When a radiator cools, a small valve in its cap lets coolant back in. This part is the valve's closing member. Heights are from the gasket face it seals on, positive toward the radiator.

- Gasket: level rubber out to 18 mm across.
- At its centre is a metal head 8 mm across, ending 0.05 mm below the datum. Keep clear of it.
- Stem: 2.4 mm neck above a 3.7 mm shoulder at 1.55. The part is fixed there, and a spring pulls it down with 0.53 N.
- It should start to open at about 4 kPa of suction.
- Pressure on the radiator side: up to 125 kPa, pressing it shut.
- Room: 18 mm across, 5 mm high.
- Glycol and water to 130 °C. Make 500,000 a year.

The spring and the opening suction settle the sealing circle: 0.53 N at 4 kPa needs about 130 mm², or a circle 12.8 mm across. 

The part is a dish of 304 stainless, 0.35 mm thick, formed in a press. A coined bead, bent to a 0.6 mm radius at mid-thickness, touches the gasket as a narrow, even line, so the small spring force is enough to seal. Polishing gives the rubber a smooth face.

Inside the bead the wall slopes up to a crown 1.9 mm high over all. Its underside lies on the stem's shoulder at 1.55 mm, well clear of the metal head. The 2.4 mm hole fits the stem's neck. Outside the bead the edge turns up off the gasket, then slightly down again, and ends at 15.9 mm across.

The model, in OpenSCAD:

```openscad
// Vacuum disc.

$fn = 96;

DISH_D = 15.9;
DISH_H = 1.9;
CROWN_D = 9.5;
CROWN_R = 1.6;
DISH_T = 0.35;
BEAD_D = 12.8;
BEAD_W = 0.7;
BEAD_R = 0.6;
LIP_D = 14.7;
LIP_H = 0.45;
STEM_NECK_D = 2.4;
DISH_LINE = [
    [STEM_NECK_D / 2, DISH_H - DISH_T],
    [CROWN_D / 2, DISH_H - DISH_T],
    [(BEAD_D - BEAD_W) / 2, 0],
    [(BEAD_D + BEAD_W) / 2, 0],
    [LIP_D / 2, LIP_H],
    [DISH_D / 2 + DISH_T, LIP_H / 2]
];
DISH_RADII = [CROWN_R, BEAD_R, BEAD_R, BEAD_R];

function reversed(v) = [for (i = [len(v) - 1 : -1 : 0]) v[i]];

// Unit vector to the left of the way from a to b.
function left_normal(a, b) =
    let (u = (b - a) / norm(b - a)) [-u.y, u.x];

// Arc on the left face of the sheet, round the bend at b.
function bend(a, b, c, r, t) =
    let (
        n1 = left_normal(a, b),
        n2 = left_normal(b, c),
        side = cross(n1, n2) > 0 ? 1 : -1,
        centre = b + (n1 + n2) * (side * r / (1 + n1 * n2)),
        reach = t / 2 - side * r,
        start = atan2(n1.y, n1.x),
        turn = acos(n1 * n2),
        steps = ceil($fn * turn / 360)
    )
    [for (i = [0 : steps])
        let (angle = start + side * turn * i / steps)
        centre + reach * [cos(angle), sin(angle)]];

// Left face of the sheet, from end to end of the path.
function face(path, radii, t) =
    let (last = len(path) - 1)
    [
        path[0] + left_normal(path[0], path[1]) * (t / 2),
        for (i = [1 : last - 1])
            each bend(path[i - 1], path[i], path[i + 1], radii[i - 1], t),
        path[last] + left_normal(path[last - 1], path[last]) * (t / 2)
    ];

// Profile of a sheet of thickness t, along a middle line with round bends;
// the line is raised by t / 2, so that at its height 0 the sheet's underside
// lies on z = 0.
module pressing(line, t, radius) {
    points = [for (p = line) p + [0, t / 2]];

    // out along one face of the sheet, back along the other
    polygon(concat(
        face(points, radius, t),
        face(reversed(points), reversed(radius), t)
    ));
}

module dish() {
    rotate_extrude()
        intersection() {
            pressing(DISH_LINE, DISH_T, DISH_RADII);
            translate([0, -DISH_H])
                square([DISH_D / 2, 3 * DISH_H]);
        }
}

dish();
```
